On a field robot, a steel strap 4 mm thick and 46 mm wide ends in a half-round notch of 36 mm, open to the rear, and this part joins the camera mast to it for good. The mast is a tube of 25 mm outside diameter that is lowered in from above and must come out again for service. Taking the strap's upper face as datum, the tube has holes for M5 bolts in its rear side, 10 mm below and 15 mm above; their nuts are held inside the tube. A push at the mast's top, 300 mm up, reaches 39 N sideways or 27 N rearward. It stands in the rain. One a year.

It has to be welded to a steel strap, so it is S235, turned from thick tube. Bare, it would rust in the rain, so it is painted together with the strap after welding, but only thinly in the bore, where the tube has 0.4 mm of play. The 25.4 mm bore lets a painted tube slide in, and the 36 mm outside fits the notch.

A length of 46 mm spans both bolts. The worst push, 39 × 300 = 11.7 N m, then presses on the bore's ends with only about 250 N. A collar 41 mm across, 21 mm from the lower end, stands on the strap; it sets the height, and the weld runs there.

The bolts pass 5.2 mm holes in the rear wall only. Flat seats, 12 mm wide, are milled round them so that the heads bear squarely, and leave 4.3 mm of wall. Tightened, they pull the tube against the bore and so stop, clock and clamp it. Chamfers of 0.5 mm at both ends lead the tube in.

The model, in CadQuery:

```python
"""Mast socket. Its collar, here called bead, stands on the strap, where the weld runs.

z = 0 is the socket's lower end, 21 mm below the strap's upper face, and +y is the rear. STRAP_TOP and SOCKET_Z are heights above the ground.
"""

import cadquery as cq

LEAD_IN = 0.5
STRAP_TOP = 397
SOCKET_D, SOCKET_BORE, SOCKET_L, SOCKET_Z, SOCKET_BEAD = 36, 25.4, 46, 376, 2.5
SOCKET_SCREWS, SOCKET_FACE, SOCKET_FACE_D, MAST_HOLE = (11, 36), 17, 12, 5.2  # two bolts pass the tube's wall into nuts inside it, and so stop, clock and clamp it


def turned(outline):
    """A round piece, from the (diameter, z) points of its half section."""
    return cq.Workplane("XZ").polyline([(d / 2, z) for d, z in outline]).close().revolve(360, (0, 0), (0, 1))


def bores(d, start):
    """Cylinders towards the rear at the screws, from y = start out past the wall."""
    return cq.Workplane("XZ", origin=(0, start, 0)).pushPoints([(0, z) for z in SOCKET_SCREWS]).circle(d / 2).extrude(-SOCKET_D)


bead, c = STRAP_TOP - SOCKET_Z, LEAD_IN
socket = turned([(SOCKET_BORE + 2 * c, 0), (SOCKET_D - 2 * c, 0), (SOCKET_D, c), (SOCKET_D, bead), (SOCKET_D + 2 * SOCKET_BEAD, bead), (SOCKET_D + 2 * SOCKET_BEAD, bead + c),
                 (SOCKET_D, bead + c + SOCKET_BEAD), (SOCKET_D, SOCKET_L - c), (SOCKET_D - 2 * c, SOCKET_L), (SOCKET_BORE + 2 * c, SOCKET_L), (SOCKET_BORE, SOCKET_L - c),
                 (SOCKET_BORE, c)])
socket = socket.cut(bores(MAST_HOLE, 0)).cut(bores(SOCKET_FACE_D, SOCKET_FACE))

result = socket
```
